This is the right-hand longitudinal member of the frame of a small towing vehicle. It joins the cross members and carries a lift-off cover. Datum: x from the body's front face, y from the centreline, z from the floor.

1. Cross members end at y = 215.2 and are welded to it.
2. The cover's inside is at y = 223.1. Its roof rests at z = 283.1, with M4 screws at x = 225, 437.5, 650, 862.5 and 1075, y = 208.
3. The cover's insides are at x = 1.9 and 1298.1. Its end steps have their underside at z = 201.1 and end at x = 213.9 and 1086.1. Its lower corners are open 59 mm long, up to z = 69.
4. A battery pack 228 mm wide passes at x = 890, up to z = 247. Its door has M4 screws at x = 762 and 1018, z = 110 and 240.
5. A 6 mm key passes at x = 550.4, z = 250.
6. The rear wheels' cross member can push it up with 440 N at x = 1095.
7. 30 a year, indoors.

The piece has to be a beam, a shelf for the cover and a doorway at once. One 4.76 mm S235 plate, laser-cut and folded once, does all three. Its outer face at y = 220 leaves 3 mm to the cover. The top edge folds inward by 26 mm and takes the five roof screws.

The ends drop to z = 197.1, and the whole outline stays 4 mm inside the cover's steps and end walls. The lower corners are cut back to x = 63 and z = 72, so nothing shows in the cover's open corners.

The doorway is 234 mm wide and reaches z = 254, 3 mm clear of the pack on each side. Above it only an angle of 29 × 26 mm remains, the weakest section. 440 N at 322 mm gives 142 N m. On 0.95 cm³ that is 150 MPa, before the batteries' weight relieves it, against 235 MPa yield.

Three more windows save weight. An 11 mm hole passes the key. Threads are cut after welding, so distortion doesn't shift them.

CAD program (CadQuery, mm):

```python
"""Right rail."""

import cadquery as cq

BOTH = (-1, 1)
SKIN = 1.9
FRAME = 4.76
BEND = {FRAME: 5}
LENGTH = 1300
WIDTH = 450
TOP = 285
STEP_LENGTH, STEP_Z = 212, 203
MID = LENGTH / 2
CEILING = TOP - SKIN
NOTCH_LENGTH = 59
EDGE_SCREWS = [(MID + k * 212.5, s * 208) for k in range(-2, 3) for s in BOTH]
RAIL_Y, RAIL_FLANGE_Y, FRAME_Z, FRAME_GAP = 220, 194, 52, 4  # the welded shell passes the welded frame by 3 a side
RAIL_WINDOWS = [(430, 122, 370, 84), (1160, 112, 130, 50), (140, 158, 110, 40)]  # middle and size
TRAY_Z = 72
BATTERY_X = 890
DOOR_OPENING = 234
DOOR_TOP = 254
DOOR_SCREWS = [(a * (DOOR_OPENING / 2 + 11), z) for a in BOTH for z in (110, 240)]
DRIVE_X = 430
COLUMN_Z = (90, 249)
DISC_Z = COLUMN_Z[1]
LIFT_RANGE = (-12, 18)
FOLLOWER_D = 22
LIFT_THROW = 15
LIFT_CRANK_X = 58
LIFT_CRANK_T = 14
LIFT_SLACK = 1 - LIFT_RANGE[0]  # parked at the bottom, the roller lets the sprung wheels follow dips in the floor
LIFT_Z = DISC_Z - LIFT_SLACK - FOLLOWER_D / 2 + LIFT_THROW
LIFT_BLOCK_SECTION = (76.2, 25.4)
LIFT_BLOCK_X = LIFT_CRANK_X + LIFT_CRANK_T + 1
LIFT_MOTOR = dict(box=(-38, 38, 62, 44), can=(42, 88, 10), shaft=(12, 38), screw=5, holes=[(a * 31, b * 18) for a in BOTH for b in BOTH])
WORM_AT = (DRIVE_X + LIFT_BLOCK_X + LIFT_BLOCK_SECTION[1] + LIFT_MOTOR["box"][3] / 2, LIFT_Z + LIFT_MOTOR["can"][2])
KEY_HOLE = 11


def window(u, v, width, height, r):
    return (
        cq.Workplane("XZ")
        .center(u, v)
        .rect(width, height)
        .extrude(WIDTH, both=True)
        .edges("|Y")
        .fillet(r)
    )


def stepped(inset, bottom, step, top):
    """The side outline of the body, from the foot of the front face over the top to the rear."""
    half = [(inset, bottom), (inset, step), (STEP_LENGTH + inset, step), (STEP_LENGTH + inset, top)]
    return half + [(LENGTH - x, z) for x, z in half[::-1]]


corners = [(RAIL_Y, FRAME_Z), (RAIL_Y, CEILING), (RAIL_FLANGE_Y, CEILING)]
backs = [(RAIL_FLANGE_Y, CEILING - FRAME), (RAIL_Y - FRAME, CEILING - FRAME), (RAIL_Y - FRAME, FRAME_Z)]
inset, notch = SKIN + FRAME_GAP, NOTCH_LENGTH + FRAME_GAP
foot = [(notch, FRAME_Z), (notch, TRAY_Z)]
outline = foot + stepped(inset, TRAY_Z, STEP_Z - inset, TOP) + [(LENGTH - x, z) for x, z in foot[::-1]]
inner_corners = [outline[k] for k in (1, 4, 7, 10)]

# folded sheet
part = (
    cq.Workplane("YZ")
    .polyline(corners + backs)
    .close()
    .extrude(LENGTH)
    .edges(cq.selectors.NearestToPointSelector((MID, RAIL_Y - FRAME, CEILING - FRAME)))
    .fillet(BEND[FRAME])
    .edges(cq.selectors.NearestToPointSelector((MID, RAIL_Y, CEILING)))
    .fillet(BEND[FRAME] + FRAME)
)

# side outline
profile = (
    cq.Workplane("XZ")
    .polyline(outline)
    .close()
    .extrude(WIDTH, both=True)
    .edges("|Y")
    .filter(lambda e: any(abs(e.Center().x - x) < 0.1 and abs(e.Center().z - z) < 0.1 for x, z in inner_corners))
    .fillet(6)
)
part = part.intersect(profile)

# windows and door opening
for u, v, width, height in RAIL_WINDOWS:
    part = part.cut(window(u, v, width, height, 15))
part = part.cut(window(BATTERY_X, 0, DOOR_OPENING, 2 * DOOR_TOP, 8))

# screw holes and key hole
edge_holes = (
    cq.Workplane("XY", origin=(0, 0, CEILING))
    .pushPoints([(x, y) for x, y in EDGE_SCREWS if y > 0])
    .circle(4 / 2)
    .extrude(-2 * FRAME)
)
web = cq.Workplane("XZ", origin=(0, RAIL_Y, 0))
door_holes = web.pushPoints([(BATTERY_X + x, z) for x, z in DOOR_SCREWS]).circle(4 / 2).extrude(2 * FRAME)
key_hole = (
    cq.Workplane("XZ", origin=(0, RAIL_Y, 0))
    .pushPoints([WORM_AT])
    .circle(KEY_HOLE / 2)
    .extrude(2 * FRAME)
)

result = part.cut(edge_holes).cut(door_holes).cut(key_hole)
```
